- Lower half of a hollow swinging arm that carries vials of 20 g in three turning fingers.
- Datum: swing axis, in the arm's underside; the head lies along +x.
- Head axis at x = 118: a hollow sun gear with a 5.6 journal, through which a needle passes.
- Round it, at radius 9 and 0, 120 and 240°: three finger journals of 3.2, each with a gear 10 across its tips.
- Gear and pulley on the sun are 9 high together. A belt runs inside to a pulley 11 across on the swing axis.
- A lid closes the top; it has posts for screws at x = 20, 60 and 100.
- Three M2.5 screws (heads 5) hold the lid to the hub at radius 9 and 60, 180 and 300°; they must be reached from below with the arm closed.
- The fingers' cranks turn just under the arm and need a fixed zero.
- Torque: 0.37 N m peak about the swing axis.
- Room: 17 round the head axis, which passes a fixed safety cover at the needle; 14 high without the lid.
- 3,000 a year.

A light arm starts and stops quickly, and this one is mostly a gear case, so I mould it as a thin trough in glass-filled nylon.

The height adds up from the inside: 2 mm floor, 0.2 mm gap, 9 mm of gear and pulley, 0.3 mm to the lid, so 11.5 mm. Walls are 1.6 mm. The head's outer radius is 16.3 mm; the gears reach 14.0 mm, which leaves about 0.35 mm at the floor. That is why the inside corner there has only a 0.5 mm radius.

The peak torque is 0.37 N m / 118 mm = 3.1 N at the head. With walls 24 mm apart it stresses the arm by about 1 MPa. Stiffness in twist comes from closing the trough with its lid.

The floor's journal holes have 0.1 mm of play. Three 5.5 mm holes at the root let a driver reach the hub screws. Under the head, three 2 mm pegs stop the cranks, which gives the grip its zero without a sensor.

CAD program (FreeCAD, mm):

```python
"""Gripper arm."""

import math
import FreeCAD as App
import Part
from FreeCAD import Vector

ARM_LENGTH = 118
MODULE = 0.5
SUN_TEETH = 18
ARM_T = 11.5
ARM_FLOOR = 2
ARM_ROOT_R, ARM_HEAD_R, ARM_HALF = 15.5, 16.3, 12
ARM_FILLET = 0.5  # inside, between floor and wall: the planets' teeth just clear it
ARM_SCREWS = [(x, 0) for x in (20, 60, 100)]
HUB_SCREW_R = 9
HUB_SCREW_ANGLES = (60, 180, 300)
HUB_ACCESS = 5.5
PLANET_R = MODULE * SUN_TEETH
PLANET_ANGLES = (0, 120, 240)
GRIP_STOP = (4.5, 3.2)
SUN_JOURNAL = 5.6
JOURNAL_PLAY = 0.1
FINGER_JOURNALS = (3.2, 2.06)
LEAD_IN = 0.4


def polar(r, angle, about=(0, 0)):
    return about[0] + r * math.cos(math.radians(angle)), about[1] + r * math.sin(math.radians(angle))


def discs(d, centres, z, height):
    """Upright cylinders of one diameter, from z up."""
    return [Part.makeCylinder(d / 2, height, Vector(x, y, z)) for x, y in centres]


def seat(at, d, depth):
    """A reamed or bored seat with its lead-in, going down from a point."""
    bore = Part.makeCylinder(d / 2, depth - LEAD_IN, at - Vector(0, 0, depth))
    lead_in = Part.makeCone(d / 2, d / 2 + LEAD_IN, LEAD_IN, at - Vector(0, 0, LEAD_IN))
    return bore.fuse(lead_in)


HUB_SCREWS = [polar(HUB_SCREW_R, a) for a in HUB_SCREW_ANGLES]
PLANETS = [polar(PLANET_R, a, (ARM_LENGTH, 0)) for a in PLANET_ANGLES]


def arm_plan(inset, z):
    """The arm's outline at a height: two round ends, blended into a straight beam."""

    def blend(end_r):
        """From the round end at the origin to the beam's upper side: start, middle and end of the arc."""
        cy = ARM_HALF + 25
        cx = math.sqrt((end_r + 25) ** 2 - cy ** 2)
        a = math.degrees(math.atan2(cy, cx))
        return [polar(end_r - inset, a), polar(25 + inset, 225 + a / 2, (cx, cy)), (cx, ARM_HALF - inset)]

    root = blend(ARM_ROOT_R)
    head = [(ARM_LENGTH - x, y) for x, y in reversed(blend(ARM_HEAD_R))]
    a, b, c, d, e, f = [Vector(x, y, z) for x, y in root + head]
    a2, b2, c2, d2, e2, f2 = [Vector(x, -y, z) for x, y in root + head]
    curves = [
        Part.Arc(a, b, c),
        Part.LineSegment(c, d),
        Part.Arc(d, e, f),
        Part.Arc(f, Vector(ARM_LENGTH + ARM_HEAD_R - inset, 0, z), f2),
        Part.Arc(f2, e2, d2),
        Part.LineSegment(d2, c2),
        Part.Arc(c2, b2, a2),
        Part.Arc(a2, Vector(inset - ARM_ROOT_R, 0, z), a),
    ]
    return Part.Wire([curve.toShape() for curve in curves])


def arm_block(inset, bottom, r):
    """The drafted arm from its top down to a height, narrowing on its way, with its lower edge rounded."""
    narrowing = (ARM_T - bottom) * math.tan(math.radians(1.5))
    block = Part.makeLoft([arm_plan(inset + narrowing, bottom), arm_plan(inset, ARM_T)], True, True)
    edges = [e for e in block.Edges if all(abs(v.Z - bottom) < 0.001 for v in e.Vertexes)]
    return block.makeFillet(r, edges)


def make_gripper_arm():
    """Origin on the swing axis, in its underside; the head lies along +x."""
    arm = arm_block(0, 0, 1.5).cut(arm_block(1.6, ARM_FLOOR, ARM_FILLET))
    holes = discs(SUN_JOURNAL + JOURNAL_PLAY, [(ARM_LENGTH, 0)], 0, ARM_FLOOR)
    holes += discs(FINGER_JOURNALS[0] + JOURNAL_PLAY, PLANETS, 0, ARM_FLOOR)
    holes += discs(2.4, ARM_SCREWS, 0, ARM_FLOOR)
    holes += discs(HUB_ACCESS, HUB_SCREWS, 0, ARM_FLOOR)
    arm = arm.cut(holes)
    arm = arm.cut(seat(Vector(ARM_LENGTH, 0, ARM_FLOOR), SUN_JOURNAL + JOURNAL_PLAY, 1))
    stops = [polar(GRIP_STOP[1], a + 90, polar(GRIP_STOP[0], a, (ARM_LENGTH, 0))) for a in PLANET_ANGLES]
    return arm.fuse(discs(2, stops, -1.9, 1.9))  # the cranks shut against these pegs, which is the grip's zero


result = make_gripper_arm()
Part.show(result)
```
